Each leg of a drone is a carbon tube of 25 mm outside and 22 mm inside diameter, and this part ties its top to the body so that it can be taken off for service. The body offers a 15 mm gap between two horizontal plates: the upper one ends 100 mm from the centreline, the lower one has a notch there, 31 mm wide and back to 94 mm, and vertical M4 screws pass through at 72 and 89.5 mm. The tube's end is centred 114.4 mm out, midway up the gap, and from there the tube runs down and outward at 15° to the vertical; a hard landing pushes up with 425 N at the skid, 170 mm from the centreline. Supply 480 a year.

The landing force acts 70 mm outside the upper plate's edge, a moment of 425 N × 70 mm = 30 N m. I answer it with a 15 mm tongue that fills the gap and slides in from the side. Between plate edge and inner screw, 28 mm apart, the couple is about 1.1 kN, which calls for metal: milled aluminium 6061-T6.

- The block is 29 mm wide and clears the notch by 1 mm on each side. That leaves 2 mm of wall beside the tube.
- The tube enters 30 mm deep into a 25.05 mm bore and stops on a shoulder. The 22 mm hole above it only saves mass.
- A 1.5 mm slit on the outer side and one M3 screw clamp the tube, so a broken leg can be changed without glue.
- Pockets 10 mm deep in both flanks of the tongue leave a 9 mm web, which still holds the 4.5 mm screw holes.
- A fillet of R6.6 eases the inner corner under the tongue.

The part in CadQuery (millimetres):

```python
"""Strut socket. z runs up the strut from its end, y outward; the tongue lies between the top of the body's lower plate (BELLY_TOP) and the underside of its upper one (LOWER_Z)."""

import math
import cadquery as cq

DECK = 1.9
LOWER_TOP = 238
BELLY_GAP = 15
LOWER_Z = LOWER_TOP - DECK
BELLY_TOP = LOWER_Z - BELLY_GAP
FLANGE_Y = 89.5
TUBE_LEAD = 0.5
SLIT = 1.5
SKID_Y = 170
FOAM_D = 42
STRUT_X = 50
STRUT_D = 25
STRUT_BORE = 22
STRUT_LEAN = 15
STRUT_TO = 215
SOCKET_W, SOCKET_DEPTH, SOCKET_NOSE, SOCKET_INNER_Y = 29, 30, 21.5, 72
SOCKET_BORE, SOCKET_SCREW, SOCKET_SEAT, SOCKET_THREAD = STRUT_D + 0.05, (16, -20), 7, 8  # the clamp screw's seat and thread, from the slit
TONGUE_POCKET = (26, 10, 10)  # length, height, depth
PITCH = {2.5: 0.45, 3: 0.5, 4: 0.7, 5: 0.8}
CLEARANCE = {2.2: 2.5, 2.5: 2.9, 2.9: 3.3, 3: 3.4, 4: 4.5, 6: 6.4, 12: 12.3}
COUNTERBORE = {2.5: 5, 3: 6.5}

TEE = cq.Location((STRUT_X, SKID_Y, FOAM_D / 2), (1, 0, 0), STRUT_LEAN)
SOCKET = TEE * cq.Location((0, 0, STRUT_TO))


def socket_point(y, z):
    """A point of the left side's front view, in the socket's own y and z."""
    return (SOCKET.inverse * cq.Location((STRUT_X, y, z))).toTuple()[0][1:]


TONGUE_MIDDLE = socket_point(SOCKET_INNER_Y - 2 + TONGUE_POCKET[0] / 2, BELLY_TOP + BELLY_GAP / 2)

half, tip = SOCKET_W / 2, SOCKET_INNER_Y - 4.5
under, over = socket_point(tip, BELLY_TOP), socket_point(tip, LOWER_Z)
slope = math.tan(math.radians(STRUT_LEAN))
throat, brow = ((y, z0 - slope * (y - y0)) for y, (y0, z0) in ((-half, under), (SOCKET_NOSE, over)))

socket = (
    cq.Workplane("YZ")
    .polyline([under, throat, (-half, -SOCKET_DEPTH), (SOCKET_NOSE, -SOCKET_DEPTH), brow, over])
    .close()
    .extrude(half, both=True)
    .edges(cq.selectors.NearestToPointSelector((0, *throat)))
    .fillet(6.6)
    .edges("|Z and >Y")
    .fillet(12)
)

# for a 25 mm carbon tube
bore = (
    cq.Workplane("XZ")
    .polyline([
        (0, -SOCKET_DEPTH),
        (SOCKET_BORE / 2 + TUBE_LEAD, -SOCKET_DEPTH),
        (SOCKET_BORE / 2, -SOCKET_DEPTH + TUBE_LEAD),
        (SOCKET_BORE / 2, 0),
        (STRUT_BORE / 2, 0),
        (STRUT_BORE / 2, 60 - SOCKET_DEPTH),
        (0, 60 - SOCKET_DEPTH),
    ])
    .close()
    .revolve(360, (0, 0, 0), (0, 1, 0))
)
socket = socket.cut(bore)

for side in (-1, 1):
    pocket = (
        cq.Workplane("YZ", origin=(side * half, *TONGUE_MIDDLE))
        .slot2D(*TONGUE_POCKET[:2], -STRUT_LEAN)
        .extrude(-side * TONGUE_POCKET[2])
    )
    socket = socket.cut(pocket)

socket = socket.cut(cq.Workplane("XY").box(SLIT, 30, 80, centered=(True, False, True)))

for diameter, depth in (
    (COUNTERBORE[3], half - SOCKET_SEAT),
    (CLEARANCE[3], half),
    (3, half + SOCKET_THREAD),
    (3 - PITCH[3], SOCKET_W),
):
    socket = socket.cut(cq.Workplane("YZ", origin=(half, *SOCKET_SCREW)).circle(diameter / 2).extrude(-depth))

tongue_holes = (
    cq.Workplane(cq.Plane(SOCKET.inverse * cq.Location((STRUT_X, 0, LOWER_Z))))
    .pushPoints([(0, SOCKET_INNER_Y), (0, FLANGE_Y)])
    .circle(CLEARANCE[4] / 2)
    .extrude(-BELLY_GAP)
)
socket = socket.cut(tongue_holes)

result = socket
```
